This hollow shaft joins motor, gear and safety clutch in a robot joint. Positions are z from the joint's seam, toward the motor.

- Bearings 30 × 42 × 7 at z −14 to −7 and 128 to 135.
- Wave generator, bore 30, from z −7 to 11, held by four M4 screws on a 40 mm circle.
- Lip seals run on 28 mm at z −19 to −15 and on 50 mm at z 41 to 49.
- Magnet ring, bore 72, from z 56.5 to 108.5, bonded.
- Clutch pack for a 35 mm shaft with flats 32 mm apart: springs seated at z 105.3, M35 × 1 nut at 121.5 to 125.
- Encoder ring, bore 30, with set screws at z 137.9.
- A still 22 mm tube passes through; its bush, 25 × 10 mm, ends at z 141.7.
- 16.4 N·m peak, 2020 rpm.
- 800 a year.

Two seals and two bearings run on this part, so it is 42CrMo4, turned, hardened and ground on those lands. The diameters step down from the magnet ring's collar toward both ends, so every neighbour slides on from its own side.

A 76 mm collar, 2 mm wide, stops the magnet ring. The 50 mm land ends in a face at z 11, and the wave generator is screwed against it. At peak torque each M4 screw transfers 16.4 / 0.020 / 4 = 205 N.

The 24 mm bore clears the still tube by 1 mm a side and opens to 25 mm for the bush. The set screws bear in a groove 0.5 mm deep, so their marks don't stop the encoder from coming off. The flats start 2 mm before the clutch pack, which leaves travel for tightening the nut against the springs. Wear needs none there, as the springs then push the pack the other way, toward the nut.

The hub is solid under the magnets. That makes the shaft about 2 kg, which I accept for its simple shape.

The part in CadQuery (millimetres):

```python
"""Rotor shaft 40."""

import cadquery as cq

BEARING_W = 7
WASHER_H = 1
RETAINER_T = 2
FLANGE_T = 8
JOURNAL_FIT = 0.005
LINING_T = 1
MAGNET_STOP = 2
NUT_T = 3.5
NUT_GAP = 1
NUT_TRAVEL = 2
STANDOFF = 7
BUSH_L = 10
ENCODER_GAP = 1.3
SET_GROOVE = 0.5
SET_SCREW_Z = 2.9

JOURNAL_D, REAR_BORE = 30, 25
NOSE_SEAL_D, NOSE_SEAL_W = 28, 4
SEAL_D, SEAL_W = 50, 8
CLUTCH_STEP, CLUTCH_FLATS, CLUTCH_T, CLUTCH_ROOM = 35, 32, 2, 20.5
SPLINE_W, RACE_W, BRIM = 17, 26, 4
MOTOR_STACK, MOTOR_HEADS, MOTOR_BORE = 50, 6.5, 72
SPRING_H = 8.2
RECESS = 7
CAM_PCD, CAM_SCREW, CAM_SCREW_DEPTH = 40, 4, 9.5

# z runs from the housing's seam into the housing.
front = -RECESS  # the circular spline's face
race = front + SPLINE_W + 1
seal_seat = race + RACE_W + BRIM
floor = seal_seat + SEAL_W + 1
stack = floor + 1 + MOTOR_HEADS
flange = stack + MOTOR_STACK + CLUTCH_ROOM
nut = flange - RETAINER_T - NUT_GAP - NUT_T
star = nut - 2 * CLUTCH_T - LINING_T
pack = star - LINING_T - CLUTCH_T
collar = pack - SPRING_H  # the springs' seat, just inside the magnet ring
board = flange + FLANGE_T + STANDOFF
washer = front - BEARING_W - WASHER_H
pocket = washer - NOSE_SEAL_W


def eased(points, edge=0.4):
    """A turned outline (r, z), anticlockwise, with a lead-in chamfer on each square outside corner."""
    out = []
    for a, b, c in zip(points[-1:] + points[:-1], points, points[1:] + points[:1]):
        corner = cq.Vector(*b)
        u, v = corner - cq.Vector(*a), cq.Vector(*c) - corner
        if u.normalized().cross(v.normalized()).z > 0.95 and min(u.Length, v.Length) > 2.2 * edge:
            out += [(corner - u.normalized() * edge).toTuple()[:2], (corner + v.normalized() * edge).toTuple()[:2]]
        else:
            out.append(b)
    return out


# a lip seal runs on each side of the wave generator
journal, land, nose = JOURNAL_D / 2 + JOURNAL_FIT, SEAL_D / 2, NOSE_SEAL_D / 2
seat, stop, step, bush = MOTOR_BORE / 2 - 0.03, MOTOR_BORE / 2 + MAGNET_STOP, CLUTCH_STEP / 2, REAR_BORE / 2
first, magnets, last = pocket + 0.5, stack - 1, board - ENCODER_GAP

rotor_shaft_outline = eased([
    (bush - 0.5, first), (nose - 0.4, first), (nose, first + 0.8), (nose, front - BEARING_W),
    (journal, front - BEARING_W), (journal, race),
    (land, race), (land, magnets - MAGNET_STOP),
    (stop, magnets - MAGNET_STOP), (stop, magnets),
    (seat, magnets), (seat, collar),
    (step, collar), (step, flange),
    (journal, flange), (journal, last),
    (bush, last), (bush, last - BUSH_L - 1), (bush - 0.5, last - BUSH_L - 2),
])
shaft = cq.Workplane("XZ").polyline(rotor_shaft_outline).close().revolve(360, (0, 0, 0), (0, 1, 0))

# The groove in which the encoder's set screws bear.
screws_at = flange + BEARING_W + SET_SCREW_Z
low, high = screws_at - 1.5, screws_at + 1.5
shaft_groove = (
    cq.Workplane("XY", origin=(0, 0, low))
    .circle(step + 1)
    .circle(JOURNAL_D / 2 - SET_GROOVE)
    .extrude(high - low)
)

flats_start = pack - NUT_TRAVEL
flats = (
    cq.Workplane("XY", origin=(0, 0, flats_start))
    .pushPoints([(0, CLUTCH_FLATS / 2 + 1.5), (0, -CLUTCH_FLATS / 2 - 1.5)])
    .rect(CLUTCH_STEP, 3)
    .extrude(flange - flats_start)
)

cam_screws = (
    cq.Workplane("XY", origin=(0, 0, race))
    .polarArray(CAM_PCD / 2, 45, 360, 4)
    .circle(CAM_SCREW / 2)
    .extrude(CAM_SCREW_DEPTH)
)

result = shaft.cut(shaft_groove).cut(flats).cut(cam_screws)
```
